A turntable for wafer pods is driven by a toothed belt, and this is its large pulley. It sits between the spindle and the hub that carries the pod plate, so it is also part of the table's column.

Origin: table axis, spindle's top face; mm.

- Belt: HTD 5M, 9 wide, its middle at height 6.35. The motor's pulley has 18 teeth, and the table must turn four times slower.
- Spindle: 68 across, with a pilot of 35.96 that rises through this part into the hub; four M5 threads on a 52 circle at 45° to the axes; a 4 mm dowel hole at (0, -26).
- Hub: 112 across, foot at height 12.7, with the same screws and dowel. The dowel sets the pod's angle to the detent notches in the spindle.
- Belt guide disc: held under this part by M3 screws on a 102 circle, at 45°.

A friction clutch limits the motor side to 1.2 N m, hence 4.8 N m here. Make 50 a year.

Four times 18 gives 72 teeth, and a pitch diameter of 72 x 5 / π = 114.6. I mill the pulley from 12.7 aluminium plate and anodise it. The tooth grooves are 3.3 wide and run straight through, so a small end mill can cut them. Sharp edges at the rim would dig into the roots of the belt's teeth and wear them, so both edges of every groove have a radius of 0.4, as HTD 5M pulleys have. The same end mill can follow it, and 0.82 of each tooth's 1.65 tip stays for the belt to lie on. The belt's guide disc is a separate piece, which keeps the tooth ends open to the cutter.

The 9 mm belt runs in the middle of the 12.7, with 1.85 to spare on either side. At full torque it pulls with 4.8 / 0.0573 = 84 N.

The bore of 36 centres the pulley on the spindle's pilot. One dowel is pressed in at (0, -26) and slides into spindle and hub. It bears 4.8 / 0.026 = 185 N even if the screws' friction gives no help, and it fixes the pod's angle. The M5 holes are 5.5, so the screws don't compete with it.

The M3 threads on the 102 circle keep 2 mm of metal to the tooth roots.

The model, in CadQuery:

```python
"""Table pulley."""

from math import cos, pi, radians, sin
import cadquery as cq


def bolt_circle(d, count, start=0):
    return [(d / 2 * cos(a), d / 2 * sin(a)) for a in (radians(start + 360 * k / count) for k in range(count))]


PLATE_13 = 12.7
DOWEL_GRIP = 0.02
DOWEL = 4
DOWEL_TIGHT = DOWEL - DOWEL_GRIP
CLEAR = {3: 3.4, 4: 4.5, 5: 5.5}
HUB_SCREWS = bolt_circle(52, 4, 45)
SPINDLE_PILOT = 36
TABLE_DOWEL = (0, -26)
TABLE_BELT_PITCH = 5
TABLE_TEETH = 72
TOOTH = {3: (0.38, 1.9, 1.2, 1.2), 5: (0.57, 3.3, 2.2, 1.7)}  # by pitch: pitch line over the tips, groove width and depth, the belt's back
TIP_R = 0.4  # at both edges of every groove, to spare the roots of the belt's teeth
BELT_FLANGE_SCREWS = bolt_circle(102, 4, 45)


def tip_radius(pitch, teeth):
    return pitch * teeth / (2 * pi) - TOOTH[pitch][0]


def toothed(pitch, teeth, thickness):
    """A pulley for a round-tooth belt."""
    _, width, depth, _ = TOOTH[pitch]
    radius = tip_radius(pitch, teeth)
    grooves = cq.Workplane("XY").polarArray(radius, 0, 360, teeth).slot2D(2 * depth, width).extrude(thickness)
    pulley = cq.Workplane("XY").circle(radius).extrude(thickness).cut(grooves)
    rim = [edge for edge in pulley.edges("|Z").vals() if cq.Vector(*edge.Center().toTuple()[:2]).Length > radius - 0.1]
    return pulley.newObject(rim).fillet(TIP_R)


# HTD 5M
result = (
    toothed(TABLE_BELT_PITCH, TABLE_TEETH, PLATE_13)
    .faces(">Z").workplane(origin=(0, 0, PLATE_13))
    .hole(SPINDLE_PILOT)
    .pushPoints(HUB_SCREWS).hole(CLEAR[5])
    .pushPoints(BELT_FLANGE_SCREWS).hole(3)
    .pushPoints([TABLE_DOWEL]).hole(DOWEL_TIGHT)  # one dowel drives hub and spindle, and times the pod plate to the home notch
)
```
